A robot's upper arm ends in a fork, and this part is one cheek of it. All cheeks should be alike. Datum: the elbow cylinder's rear pin; z runs down the arm.

- Upper end: screws to a flat on a spindle, M4 threads at y ±9.5, z 0. The flat starts at a step, at z −10. A 6 mm pin passes at (0, 0).
- Elbow: flanged ball bearing, 16 mm outside, at (0, 129).
- Tube clip: M4 thread at (0, 14).
- The two cheeks are 34 mm apart inside; a 24 mm cylinder moves between them.
- Load on the pair at the elbow: 9 N in any direction, and 1.5 N m from the forearm. The cylinder, which drives a 30 mm crank on the forearm, also pushes the elbow away from its rear pin with up to 157 N, at up to 13° to the arm.
- The frame is on show and should look light.
- 8 a year.

The forearm's 1.5 N m can twist the fork. That loads each plate edgewise with 1,500 / 38 = 39 N, or 39 × 129 = 5.1 N m at the screws. In 4 mm plate 30 mm wide, less its three holes, this is about 14 MPa. Across its face a plate is weaker. With 9 N shared by two plates, each bends in an S with 4.5 × 129 / 2 = 290 N mm. At the window the section is 18 mm of 4 mm plate, 48 mm³, so about 6 MPa. The cylinder's 157 N stretches 2 × 72 mm², at about 1 MPa. Its slant also pushes the pair edgewise with 157 × 30 / 129 = 37 N, or 18 N on each plate, which adds 2.4 N m and about 6 MPa at the screws. Edgewise the window is weaker still. There 39 + 18 = 57 N bends two strips, 9 mm wide and 69 mm long, in an S with 57 / 2 × 69 / 2 = 980 N mm each; on 4 × 9² / 6 = 54 mm³ that is 18 MPa. The strips' middles are 20 mm apart, so 57 N at the elbow, 66 mm from the window's middle, also pulls one and presses the other with 190 N, or 5 MPa. With the stretch, that makes about 24 MPa. 7075-T6 aluminium has far more than that in hand.

The outline is laser-cut: 30 mm wide at the spindle, and tapering to a 13 mm radius round the elbow. That leaves 5 mm of metal round the bearing. A long tapered window, 10 to 11 mm wide, runs down the middle and makes the arm look open.

The window starts 6.5 mm below the edge of the clip's thread. That thread and the bearing seat are finished in a drill jig. The seat has a lead-in on both faces, so the plate fits either side of either arm.

The model, in OpenSCAD:

```openscad
// Arm plate. Here z = 0 lies 113 mm above the brief's datum, the rear pin (HEAD_PIN); x runs through the thickness.

$fn = 96;

CLEAR_4 = 4.5;  // ISO 273 medium
CLEAR_6 = 6.6;
TIGHT = 0.015;  // a seat under its bearing: N7
LEAD_IN = 0.3;  // chamfer of seats and spigots
ARM_CLIP_Z = 127;
HEAD_STEP = 103;
HEAD_END = 121;
HEAD_PIN = 113;
HEAD_SCREWS = 9.5;
FORK_T = 4;
BARREL_AT = 54;
UPPER_ARM = 296;
F688_OUTSIDE = 16;
BOTH = [-1, 1];

elbow = UPPER_ARM - BARREL_AT;
seat_d = F688_OUTSIDE - TIGHT;
eps = 0.01;

// The outline that a belt makes round circles [u, v, radius].
module belt(circles) {
    hull()
        for (c = circles)
            translate([c[0], c[1]]) circle(c[2]);
}

// Holes of one diameter at points [y, z].
module drill(d, points) {
    for (p = points)
        translate(p) circle(d = d);
}

// A fork plate's two screws, and the hole for the cylinder's pin.
module spindle_holes() {
    drill(CLEAR_4, [for (s = BOTH) [s * HEAD_SCREWS, HEAD_PIN]]);
    drill(CLEAR_6, [[0, HEAD_PIN]]);
}

// The lead-in of a seat, on both faces of a plate.
module lead_in(d, thickness) {
    for (side = [0, 1])
        mirror([0, 0, side])
            translate([0, 0, thickness / 2 - LEAD_IN - eps])
                cylinder(h = LEAD_IN + 2 * eps, r1 = d / 2 - eps, r2 = d / 2 + LEAD_IN + eps);
}

// Drawn in (y, z), with the thickness along x.
rotate([90, 0, 90])
    difference() {
        linear_extrude(FORK_T, center = true)
            difference() {
                belt([[-13, HEAD_STEP + 2, 2], [13, HEAD_STEP + 2, 2], [0, elbow, 13]]);
                spindle_holes();
                drill(4, [[0, ARM_CLIP_Z]]);  // M4
                drill(seat_d, [[0, elbow]]);
                belt([[0, HEAD_END + 20, 5.5], [0, elbow - 32, 5]]);
            }
        translate([0, elbow, 0]) lead_in(seat_d, FORK_T);
    }
```
